At each blunt corner of a welded base frame, this piece carries two bearing blocks on which a motion platform's leg swings. Taking the middle of the corner's outer edge as datum, two beams with 4 mm walls run inward below it, their outer faces starting 99.3 mm either side and spreading at 30 degrees to the centre line. The blocks' feet, 127 mm long inward and 38 mm wide, are centred 66.5 mm either side and 79 mm in; each is held by two M12 screws, 46.5 mm before and behind its centre, which reach 14.5 mm below the foot. A block lifts or presses with up to 13 kN, and the yearly need is 180, for indoor use.

The screws need more thread than a 4 mm beam wall can give. A 10 mm plate welded on top makes it 14 mm in all, for 6.5 kN a screw.

The outline follows the frame: 198.6 mm wide at the outer edge, with both sides spreading at 30 degrees along the beams' outer faces. The feet end 142.5 mm in, so a depth of 155 mm carries them whole and leaves an edge across the beams for a weld.

S235 plate is laser cut, since it welds well and the shape is flat. The four M12 holes wait until the frame is welded; they are then drilled and tapped through plate and beam together, in their true places. Both rims are chamfered 0.5 mm for hands and for the powder coat.

CAD program (FreeCAD, mm):

```python
"""Corner plate."""

import math
import FreeCAD as App
import Part
from FreeCAD import Vector

PILLOW_M = 12
PLATE_EDGE = 0.5  # the chamfer on both rims of the laser-cut plates, for hands and for the powder coat
BEAM_L = 746
BEAM_W = 100
BEAM_AT = 280  # from the centre to a beam's middle line
CORNER_DEPTH, CORNER_T = 155, 10
SIN30, COS30, TAN30 = (f(math.radians(30)) for f in (math.sin, math.cos, math.tan))
FLAT_R = (BEAM_AT + BEAM_W / 2) * SIN30 + BEAM_L / 2 * COS30
FLAT_W = 2 * (BEAM_AT + BEAM_W / 2) * COS30 - BEAM_L * SIN30
HINGE_R, PILLOW_X = 409, 66.5
PILLOW_BOLT_Y = 46.5  # as far from the beams' side walls as the washers allow

CORNER_OUTLINE = [(-FLAT_W / 2, 0), (FLAT_W / 2, 0), (FLAT_W / 2 + CORNER_DEPTH * TAN30, CORNER_DEPTH), (-FLAT_W / 2 - CORNER_DEPTH * TAN30, CORNER_DEPTH)]
CORNER_HOLES = [(x, FLAT_R - HINGE_R + y) for x in (-PILLOW_X, PILLOW_X) for y in (-PILLOW_BOLT_Y, PILLOW_BOLT_Y)]

outline = Part.makePolygon([Vector(x, y, 0) for x, y in CORNER_OUTLINE + CORNER_OUTLINE[:1]])
plate = Part.Face(outline).extrude(Vector(0, 0, CORNER_T))
rims = [e for e in plate.Edges if abs(e.Vertexes[0].Z - e.Vertexes[-1].Z) < 0.001]
plate = plate.makeChamfer(PLATE_EDGE, rims)
holes = [Part.makeCylinder(PILLOW_M / 2, CORNER_T + 2, Vector(x, y, -1)) for x, y in CORNER_HOLES]  # tapped
plate = plate.cut(holes)

result = plate
Part.show(result)
```
